A hard-chromed rod, 13.96 mm in diameter, passes from an air cylinder into a greased chamber above; this part guides it and holds its seal, a 14 x 2 O-ring. It sits in a 19 H7 bore through an aluminium wall; the bore's lower edge is broken by 0.3 mm. From the cylinder's roof as zero, the bore is free up to 5.5 mm, and the piston must be stopped at 4.5 mm below, inside a well 24 mm across. The piston strikes with 1,178 N at 6 bar. Up to 1,370 N of side load can reach the rod from above. With the piston down, the rod's full diameter ends at 5 mm. It makes 60 strokes each way a minute on unoiled air, and 1,000 are needed yearly.

Side load on a greased, chromed rod calls for a plain bearing metal, and phosphor bronze also stands the piston's blows. It is turned from bar, with shank, bore and seal groove in one chucking so that they run true.

The shank is 19.04 mm, a press fit. A 22 mm flange, 4.5 mm thick, seats against the roof, so both air pressure and piston push the bush home. The stop load on that seat is 1,178 / 78 mm² = 15 MPa.

The seal's groove is 17.4 mm across. In the shank it would leave 0.8 mm of wall under the press fit; in the flange it leaves 2.3 mm. Placing it there, 1 mm from the lower face, also keeps 6 mm of unbroken land above it, nearest the side load. The lowered rod bears on 5.8 mm of that: 1,370 / (14 × 5.8) = 17 MPa on average. A lead-in on the shank starts it straight in the bore.

The model, in FreeCAD:

```python
"""Rod bush, shank up. z = 0 is the flange's lower face, 4.5 mm below the cylinder's roof.

CHAMBER_Z, RING_Z, CAP_Z, PISTON_Z, ROOF_Z and BUSH_Z count from the underside of the aluminium body instead.
"""

import FreeCAD as App
import Part
from FreeCAD import Vector
from math import radians, tan

STROKE = 8.6  # of the piston
BREAK = 0.3  # broken edges
LEAD_ANGLE = 30  # of the shank's lead-in, from the axis
CHAMBER_D, CHAMBER_Z = 19, 32  # the H7 bore, and the height up to which the bush may fill it
SPIGOT_D = 52  # H9: seats the cap that closes the cylinder from below
RING_T = 1.5
RING_GROOVE_D = 53.5
RING_Z = 4 * (RING_GROOVE_D - SPIGOT_D) / 2  # the lip under the cap's retaining ring is four groove depths long
CAP_Z, CAP_T = RING_Z + RING_T, 4.4
PISTON_Z, PISTON_H, ROOF_GAP = CAP_Z + CAP_T, 8.5, 0.5
ROOF_Z = PISTON_Z + PISTON_H + STROKE + ROOF_GAP
ROD_D = 14
BUSH_L, BUSH_FLANGE_D = 10, 22
BUSH_D, BUSH_LEAD = CHAMBER_D + 0.04, 0.5  # s6 in H7
BUSH_Z = CHAMBER_Z - BUSH_L
BUSH_FLANGE_T = ROOF_Z - BUSH_Z
BUSH_LIP = 1  # under the seal
ROD_SEAL = (14, 2, 17.4, 2.7)
ROD_SEAL_Z = BUSH_LIP + ROD_SEAL[3] / 2


def lead(length):
    """How far a lead-in of that length steps back."""
    return length * tan(radians(LEAD_ANGLE))


def bush_outlines():
    """(radius, z) of the rod bush from its top down: outside, and bore."""
    shank, flange, bore = BUSH_D / 2, BUSH_FLANGE_D / 2, ROD_D / 2
    outside = [(shank - lead(BUSH_LEAD), BUSH_L), (shank, BUSH_L - BUSH_LEAD), (shank, BUSH_FLANGE_T), (flange, BUSH_FLANGE_T), (flange, BREAK), (flange - BREAK, 0)]
    return outside, [(bore + BREAK, BUSH_L), (bore, BUSH_L - BREAK), (bore, BREAK), (bore + BREAK, 0)]


# Bronze rod bush, pressed up into the body as far as its flange, with the groove for the rod seal
outside, bore = bush_outlines()
points = [Vector(r, 0, z) for r, z in outside + bore[::-1]]
profile = Part.Face(Part.makePolygon(points + points[:1]))
bush = profile.revolve(Vector(0, 0, 0), Vector(0, 0, 1), 360)
groove = Part.makeCylinder(ROD_SEAL[2] / 2, ROD_SEAL[3], Vector(0, 0, ROD_SEAL_Z - ROD_SEAL[3] / 2))
bush = bush.cut(groove)

result = bush
Part.show(result)
```
